Racers clip a 160 g action camera on top of the drone's nose. Design the mount for it. Datum: centre of its footprint on the top plate, y forward, z up.

The plate is 2 mm thick, with M2 holes on a rectangle 17 across and 22 along. M2 x 10 screws go in from above, with lock nuts 2.2 high underneath. A battery pad begins 16 mm behind the centre, and two camera plates rise 16.5 mm ahead of it.

The camera has two lugs, 3 mm thick with a 3 mm gap between them, rounded to a 7.5 mm radius about a 5 mm hole. Its own M5 thumb screw clamps them, and the M5 nut (8 mm across flats) must stay put without a spanner. The user sets the tilt by hand. In full acceleration the camera presses with 8 N. Crashes should not snap the mount. Keep below z 27 for the transport case. 300 a year.

A mount that must survive crashes should give way and come back, so it is moulded in TPU.

Three prongs take the two lugs. The middle one is 3 mm and the gaps are 3.2, so the lugs slide in and the thumb screw closes the rest. The outer prongs are 5.3 mm thick. One has a hexagonal pocket 3 mm deep and 7.7 across flats, which grips the 8 mm nut.

The cross bore is 12 mm above the plate and the foot is 4 mm thick. That leaves 8 mm for lugs of 7.5 mm radius, so the camera turns without rubbing. The top is at 19.5 mm.

The foot is 27.8 mm long, which fits between battery pad and camera plates. With 4 mm of foot, 2 mm of plate and a 2.2 mm nut, an M2 x 10 has thread to spare. The prongs' roots are rounded front and rear, where the soft material bends. How far it leans under 8 N is to be tested.

The model, in build123d:

```python
"""Action mount."""

from build123d import *

M2_CLEAR = 2.2
LEAD_IN = 0.4  # chamfer round the mouth of the nut's pocket
GRIP = 0.15
MOUNT_HOLES = (17, 22)
FOOT_T, FOOT_EAR_R, FOOT_EDGE_R, PRONG_EDGE_R, PRONG_ROOT_R = 4, 2.9, 0.5, 1, 1.5
PRONG_R, PRONG_AXIS_H, PRONG_W, PRONG_MID, PRONG_GAP, PRONG_BORE = 7.5, 12, 20, 3, 3.2, 5.2  # GoPro-type lugs, M5 screw
PRONG_NUT_FLATS, PRONG_NUT_DEPTH = 8 - 2 * GRIP, 3  # grips an ISO 4032 M5 nut
SIDES = (1, -1)  # right, left
ON_FLOOR = (Align.CENTER, Align.CENTER, Align.MIN)


def pairs(*points):
    return [(side * x, y) for x, y in points for side in SIDES]


across, along = MOUNT_HOLES
with BuildPart() as mount:
    with BuildSketch() as foot:
        with Locations((across / 2, 0), (-across / 2, 0)):
            SlotCenterToCenter(along, 2 * FOOT_EAR_R, rotation=90)
        Rectangle(across, along)
        fillet([v for v in foot.vertices() if abs(v.X) < across / 2], FOOT_EAR_R)
    extrude(amount=FOOT_T)
    fillet(mount.faces().sort_by(Axis.Z)[-1].edges(), FOOT_EDGE_R)
    with BuildPart() as prongs:
        with BuildSketch(Plane.YZ):
            with Locations((0, PRONG_AXIS_H)):
                Circle(PRONG_R)
                Rectangle(2 * PRONG_R, PRONG_AXIS_H, align=(Align.CENTER, Align.MAX))
        extrude(amount=PRONG_W / 2, both=True)
        fillet([edge for face in prongs.faces().filter_by(Axis.X) for edge in face.edges() if edge.center().Z > FOOT_T], PRONG_EDGE_R)
    with BuildSketch(Plane.YZ):
        with Locations((0, FOOT_T)):
            Rectangle(2 * (PRONG_R + PRONG_ROOT_R), PRONG_ROOT_R, align=(Align.CENTER, Align.MIN))
        with Locations(*pairs((PRONG_R + PRONG_ROOT_R, FOOT_T + PRONG_ROOT_R))):
            Circle(PRONG_ROOT_R, mode=Mode.SUBTRACT)
    extrude(amount=PRONG_W / 2 - PRONG_EDGE_R, both=True)
    with Locations(Plane.YZ * Pos(0, PRONG_AXIS_H)):
        Cylinder(PRONG_BORE / 2, PRONG_W, mode=Mode.SUBTRACT)
    with Locations(*[(x, y, FOOT_T) for x, y in pairs(((PRONG_MID + PRONG_GAP) / 2, 0))]):
        Box(PRONG_GAP, along, PRONG_AXIS_H + PRONG_R, align=ON_FLOOR, mode=Mode.SUBTRACT)
    with BuildSketch(Plane.YZ.offset(PRONG_W / 2)):
        with Locations((0, PRONG_AXIS_H)):
            RegularPolygon(PRONG_NUT_FLATS / 2, 6, major_radius=False, rotation=30)
    extrude(amount=-PRONG_NUT_DEPTH, mode=Mode.SUBTRACT)
    chamfer(mount.faces().filter_by(Axis.X).filter_by_position(Axis.X, PRONG_W / 2 - 0.01, PRONG_W / 2 + 0.01)[0].inner_wires()[0].edges(), LEAD_IN)
    with GridLocations(across, along, 2, 2):
        Hole(M2_CLEAR / 2)

result = mount.part
```
